- One half of the housing of a three-pole 400 V isolator, 577 A. Two identical halves meet at the mid-plane.
- Datum: isolator's centre; poles at x = −70, 0, 70. The mounting plate lies 44 mm from the mid-plane.
- Copper terminals, 38.1 × 9.5, enter each pole from both ends (±y) and must be held against pull. They have half-round edge notches, 9.5 across, at y = ±53.
- An insulating slider, 22 × 14.5, runs along x through all poles and travels 28 to the right. Its soft pads strike the housing's ends, x = ±118, with 6 J.
- Its contacts are 52 long in y. From a pole's centre they span −12.7 to 6.7 closed, 15.3 to 34.7 open. Their screws reach 38.3 from the mid-plane.
- Three steel arc plates, 1.5 thick, per break: 10, 13.5 and 17 right of the pole, y = 14 to 34, reaching 40 from the mid-plane.
- M6 screws at x = ±35, ±105, y = ±53; on the front half, a shroud's two 4.2 tapping screws at x = ±70, y = −53.
- Arc heat and gas; 1,200 a year.

Arcs burn beside these walls and the terminals stay clamped while warm, so the shell is compression moulded in BMC, which does not soften. It is symmetrical end to end, so one mould makes both halves.

Each pole has its own chamber. The partitions stand 42 mm to the right of a pole, not midway at 35, where the open contacts, reaching 34.7, would hit them. About 5 mm stays free. The floor is 4 mm thick and clears the contact screws by 1.7.

The rim is 43.9 mm high, 0.1 short of the mid-plane. The screws therefore squeeze the terminals and not rim on rim. Half-round keys, 0.15 under the notches, take a cable's pull.

The slider runs in grooves through four walls, with 0.3 mm free above and below. Ribs on the floor have slots for the arc plates. The slots go 0.3 mm into the floor, which leaves 3.7 mm under them. Slots that ended level with the floor, 40 mm from the mid-plane, exactly where the plates end, would leave no play: a plate slightly too long would hold the halves apart and take the clamping off the terminals. Gas leaves by a channel under each terminal. All walls have 1 degree of draft.

The part in CadQuery (millimetres):

```python
"""Isolator shell. Two of them, rim to rim, clamp the terminals and hold slider and arc plates.
z = 0 is the outer face, 44 from the isolator's mid-plane; the rim is at the top"""

import cadquery as cq

SKIN = 1.52
DRAFT = 1  # degrees, on mouldings
CLEAR = {3: 3.4, 4: 4.5, 5: 5.5, 6: 6.6, 8: 9, 10: 11, 12: 13.5}  # clearance holes
PILOT = {3.5: 2.8, 4.2: 3.3, 4.8: 3.8, 6.3: 4.9}  # holes for tapping screws
BAR_W, BAR_T, POLE_PITCH = 38.1, 9.525, 70
PHASE_X = (-POLE_PITCH, 0, POLE_PITCH)
SHELL_X, SHELL_Y, SHELL_H, SHELL_R, SHELL_WALL, SIDE_WALL, END_WALL = 118, 60, 44, 5, 4, 8, 14
SHELL_RIM = SHELL_H - 0.1  # the shells close on the terminals, not on each other
NOTCH_Y, NOTCH_D = SHELL_Y - END_WALL / 2, 9.525  # a notch in each edge keys a terminal to the end wall
SHELL_BOLTS = [((k - 1.5) * POLE_PITCH, s * NOTCH_Y) for k in range(4) for s in (-1, 1)]
PARTITION_X = [x + 42 for x in PHASE_X[:2]]
TIP_W = 25.4
TIP_EDGE = TIP_W - BAR_W / 2
ARC_X = (10, 13.5, 17)
ARC_Y = (14, 34)
SLIDER_W = 22
SLIDER_T = 14.5


def rounds(points, d, start, end, taper=0):
    """Round pegs from height start to end; a positive taper narrows them on the way."""
    return cq.Workplane("XY", origin=(0, 0, start)).pushPoints(points).circle(d / 2).extrude(end - start, taper=taper)


def pads(points, w, h, start, end):
    """Rectangular blocks from height start to end, narrowed by the draft on the way."""
    return cq.Workplane("XY", origin=(0, 0, start)).pushPoints(points).rect(w, h).extrude(end - start, taper=DRAFT)


def rounded_pad(x, w, h, r, start, end):
    """A drafted block with rounded corners, centred on x."""
    outline = cq.Sketch().rect(w, h).vertices().fillet(r)
    return cq.Workplane("XY", origin=(x, 0, start)).placeSketch(outline).extrude(end - start, taper=DRAFT)


seat, room_x, room_y = SHELL_H - BAR_T / 2, SHELL_X - SIDE_WALL, SHELL_Y - END_WALL
walls = [-room_x, *[x + s * SHELL_WALL / 2 for x in PARTITION_X for s in (-1, 1)], room_x]
beds = [(x, s * NOTCH_Y) for x in PHASE_X for s in (-1, 1)]
arc_y, arc_l = sum(ARC_Y) / 2, ARC_Y[1] - ARC_Y[0]

shell = rounded_pad(0, 2 * SHELL_X, 2 * SHELL_Y, SHELL_R, SHELL_RIM, 0)
for left, right in zip(walls[::2], walls[1::2]):
    shell = shell.cut(rounded_pad((left + right) / 2, right - left, 2 * room_y, 2, SHELL_RIM, SHELL_WALL))

arc_pads = [(x + ARC_X[1], s * arc_y) for x in PHASE_X for s in (-1, 1)]
arc_slots = [(x + a, s * arc_y) for x in PHASE_X for a in ARC_X for s in (-1, 1)]
shell = (
    shell.union(pads(arc_pads, 13, arc_l + 5, SHELL_WALL, SHELL_WALL + 3))
    .cut(pads(arc_slots, SKIN + 0.3, arc_l + 0.4, SHELL_WALL + 3, SHELL_WALL - 0.3))  # into the floor, so that no arc plate holds the shells apart
    .cut(pads(beds, BAR_W + 0.5, END_WALL + 4, SHELL_RIM, seat))
    .cut(pads([(x + TIP_EDGE, y) for x, y in beds], 6, END_WALL + 4, seat, seat - 8))  # arc vents, far from the next phase
    .cut(pads([(0, 0)], 3 * SHELL_X, SLIDER_W + 0.7, SHELL_RIM, SHELL_H - SLIDER_T / 2 - 0.3))
    .union(rounds([(x + s * BAR_W / 2, y) for x, y in beds for s in (-1, 1)], NOTCH_D - 0.15, seat, SHELL_RIM, taper=DRAFT))
    .cut(rounds(SHELL_BOLTS, CLEAR[6] + 0.8, SHELL_RIM, 0, taper=0.5))
    .cut(rounds([(x, y) for x, y in beds if x], PILOT[4.2], 0, 12))
)

result = shell
```
